Sensor housings overhang the roof corners of a driverless van. This is the upper half of the rear left one. Datum: centre of the housing's base, x to the rear, −y outboard, z up.

- It meets a tray at z = 17. The rim there is 304 × 220 mm, with corners cut off by 72 × 52 mm at the front and 42 × 42 mm at the rear.
- Two M5 pillars end at z = 87, at (−20, −20) and (96, 50).
- One camera looks out and forward through the cut front corner, another straight outboard at x = 30, both at z = 47. Each has a 17.4 mm lens and M4 threads 23 mm either side.
- A sealed lidar inside gives off 12 W and reaches z = 65. The tray drains.
- Sun, rain, −10 to 40 °C; painted.
- 300 a year. The van's other three corners have the same rim but other camera positions, 1,200 covers in all.

Twelve hundred covers a year pay for one injection mould, but not for four. So the moulding is symmetrical left to right and has no camera holes. Each corner's holes are drilled afterwards: here two 18 mm lens holes, each with a pair of 4.5 mm screw holes, and two 5.5 mm holes over the pillars. ASA stands sun and takes paint.

The wall is 3 mm throughout. The sides lean 3° to leave the mould, and the top edge is bevelled by about 20 mm. The roof of the cover is at z = 90, so its inside rests on the pillars at 87, held by two screws in 5.5 mm holes. The rim stops at 17.5, which leaves 0.5 mm for sealant on the tray.

The cut front corner gives the camera a flat face about 82 mm long between its rounded edges. Four slots, 101 × 5 mm, pierce each of the front and rear walls, some 4,000 mm² in all, so air can pass over the lidar. They lie across the way the mould opens, so it needs a slide at each end to shape them. Rain can get in there too, and leaves by the tray.

The model, in build123d:

```python
"""Rear left pod cover."""

import functools
import math
from build123d import *

SHELL_T, SHELL_R, FORM_PAST, DRAFT, SEALANT = 3, 3, 14, 3, 0.5
POD_L = 304
POD_W = 220
POD_H = 90
POD_SEAM = 17
POD_CUTS = ((72, 52), (42, 42))
POD_BEVEL = 20
POD_PILLARS = [(-20, 20), (96, -50)]
VENT = (96, 5)
VENT_ZS = (29, 40, 51, 62)
CAMERA_Z = 47
LENS_D = 18
CAMERA_SCREW = 23
ADD, CUT, KEEP = Mode.ADD, Mode.SUBTRACT, Mode.INTERSECT


def sin(degrees):
    return math.sin(math.radians(degrees))


def cos(degrees):
    return math.cos(math.radians(degrees))


def tan(degrees):
    return math.tan(math.radians(degrees))


def polar(radius, degrees, x=0, y=0):
    return x + radius * cos(degrees), y + radius * sin(degrees)


def joined(arcs):
    """The face inside a round of corners (one point) and arcs (three points), with straight lines between them."""
    edges = []
    for arc, after in zip(arcs, arcs[1:] + arcs[:1]):
        if len(arc) == 3:
            edges.append(Edge.make_three_point_arc(*arc))
        if (Vector(after[0]) - Vector(arc[-1])).length > 1e-6:
            edges.append(Edge.make_line(arc[-1], after[0]))
    face = Face(Wire(edges))
    return face if face.normal_at().Z > 0 else -face


def outline(*corners):
    """A face through corners (x, y); a third number is that corner's radius."""
    points, arcs = [Vector(c[0], c[1]) for c in corners], []
    for k, (corner, p) in enumerate(zip(corners, points)):
        if len(corner) < 3 or not corner[2]:
            arcs.append([p])
            continue
        a, b = (points[k - 1] - p).normalized(), (points[(k + 1) % len(points)] - p).normalized()
        half = a.get_angle(b) / 2
        reach = corner[2] / tan(half)
        arcs.append([p + a * reach, p + (a + b).normalized() * (corner[2] / sin(half) - corner[2]), p + b * reach])
    return joined(arcs)


def hull(*circles):
    """The face that a band encloses round circles (x, y, radius), listed anticlockwise."""
    normals = [math.degrees(math.atan2(b[1] - a[1], b[0] - a[0]) - math.acos((a[2] - b[2]) / math.dist(a[:2], b[:2]))) for a, b in zip(circles, circles[1:] + circles[:1])]
    return joined([[polar(r, normals[k - 1] + f * ((normals[k] - normals[k - 1]) % 360), x, y) for f in (0, 0.5, 1)] for k, (x, y, r) in enumerate(circles)])


def rect(w, h, r=0, x=0, y=0):
    return outline(*[(x + sx * w / 2, y + sy * h / 2, r) for sx, sy in ((-1, -1), (1, -1), (1, 1), (-1, 1))])


def disc(d, x=0, y=0):
    return Face(Wire.make_circle(d / 2, Plane((x, y, 0))))


def inset(corners, by):
    """The corners of an anticlockwise outline, with every side moved inward."""
    out = []
    for before, corner, after in zip(corners[-1:] + corners[:-1], corners, corners[1:] + corners[:1]):
        p = Vector(corner[:2])
        a, b = (Vector(0, 0, 1).cross(d.normalized()) for d in (p - Vector(before[:2]), Vector(after[:2]) - p))
        q = p + (a + b) * (by / (1 + a.dot(b)))
        out.append((q.X, q.Y, *[r - by for r in corner[2:]]))
    return out


def across(axis, at):
    """The sketch plane across an axis: (y, z) for x, (x, z) for y, (x, y) for z."""
    return {"x": Plane.YZ.offset(at), "y": Plane.XZ.offset(-at), "z": Plane.XY.offset(at)}[axis]


def slab(face, axis, a, b, mode=ADD):
    """Extrudes a sketch along an axis from a to b."""
    extrude(across(axis, a) * face, amount=b - a, dir={"x": (1, 0, 0), "y": (0, 1, 0), "z": (0, 0, 1)}[axis], mode=mode)


def rod(d, axis, a, b, *centres, mode=ADD):
    for centre in centres or [(0, 0)]:
        slab(disc(d, *centre), axis, a, b, mode)


def holes(d, axis, a, b, *centres):
    rod(d, axis, a, b, *centres, mode=CUT)


def tapered(faces, axis, mode=ADD):
    """Straight walls between sketches, given as (place along the axis, sketch)."""
    loft([across(axis, at) * face for at, face in faces], ruled=True, mode=mode)


def grown(core, skin):
    """The core with every edge rounded: the shell's inside for skin 0, its outside for skin SHELL_T."""
    return core.solid().offset_3d([], SHELL_R + skin, kind=Kind.ARC)


def hollowed(form, axis, a, b, wall=SHELL_T):
    """A formed shell, trimmed to what lies between a and b."""
    add(form(wall))
    slab(rect(5000, 5000), axis, a, b, KEEP)
    add(form(0), mode=CUT)


def at(x=0, y=0, z=0, way=(0, 0, 1), x_dir=None):
    """A place whose z axis points along way."""
    return Plane((x, y, z), x_dir=x_dir or ((1, 0, 0) if abs(Vector(way).normalized().X) < 1e-9 else Vector(0, 0, 1).cross(Vector(way))), z_dir=way).location


CORE = SHELL_T + SHELL_R
BEHIND = FORM_PAST + CORE + 4


def pod_corners(by):
    (a, b), (c, d), x, y = *POD_CUTS, POD_L / 2, POD_W / 2
    half = [(-x, b - y), (a - x, -y), (x - c, -y), (x, d - y)]
    return inset(half + [(u, -v) for u, v in half[::-1]], by)


@functools.cache
def pod_cover_form(skin):
    shoulder = POD_H - POD_BEVEL - 2
    with BuildPart() as core:
        tapered([(z, outline(*pod_corners(CORE + (min(z, shoulder) - POD_SEAM) * tan(DRAFT) + more))) for z, more in ((POD_SEAM - BEHIND, 0), (shoulder, 0), (POD_H - CORE, POD_BEVEL))], "z")
    return grown(core.part, skin)


def pod_wall(a, b, f=0.5, z=CAMERA_Z):
    """A place on the cover's outside, between two of its corners."""
    p, q = (Vector(pod_corners((z - POD_SEAM) * tan(DRAFT))[k]) for k in (a, b))
    middle, along = p + (q - p) * f, (q - p).normalized()
    return at(middle.X, middle.Y, z, along.cross(Vector(0, 0, 1)) * cos(DRAFT) + Vector(0, 0, sin(DRAFT)), along)


def pod_cameras(hand, rear):
    return [pod_wall(6, 7) if hand > 0 else pod_wall(0, 1)] + rear * [pod_wall(5, 6, 0.42) if hand > 0 else pod_wall(1, 2, 0.58)]


def handed(points, hand):
    return [(x, hand * y) for x, y in points]


def camera_holes(places):
    with Locations(*places):
        Cylinder(LENS_D / 2, 12, mode=CUT)
        with Locations((-CAMERA_SCREW, 0), (CAMERA_SCREW, 0)):
            Cylinder(2.25, 12, mode=CUT)


VENTS = [hull((-VENT[0] / 2, z, VENT[1] / 2), (VENT[0] / 2, z, VENT[1] / 2)) for z in VENT_ZS]


@functools.cache
def pod_cover_moulding():
    with BuildPart() as moulding:
        hollowed(pod_cover_form, "z", POD_SEAM + SEALANT, 200)
        for vent in VENTS:
            slab(vent, "x", -POD_L, POD_L, CUT)
    return moulding.part


hand = -1
rear = True

with BuildPart() as cover:
    add(pod_cover_moulding())
    camera_holes(pod_cameras(hand, rear))
    holes(5.5, "z", POD_H - 10, POD_H, *handed(POD_PILLARS, hand))

result = cover.part
```
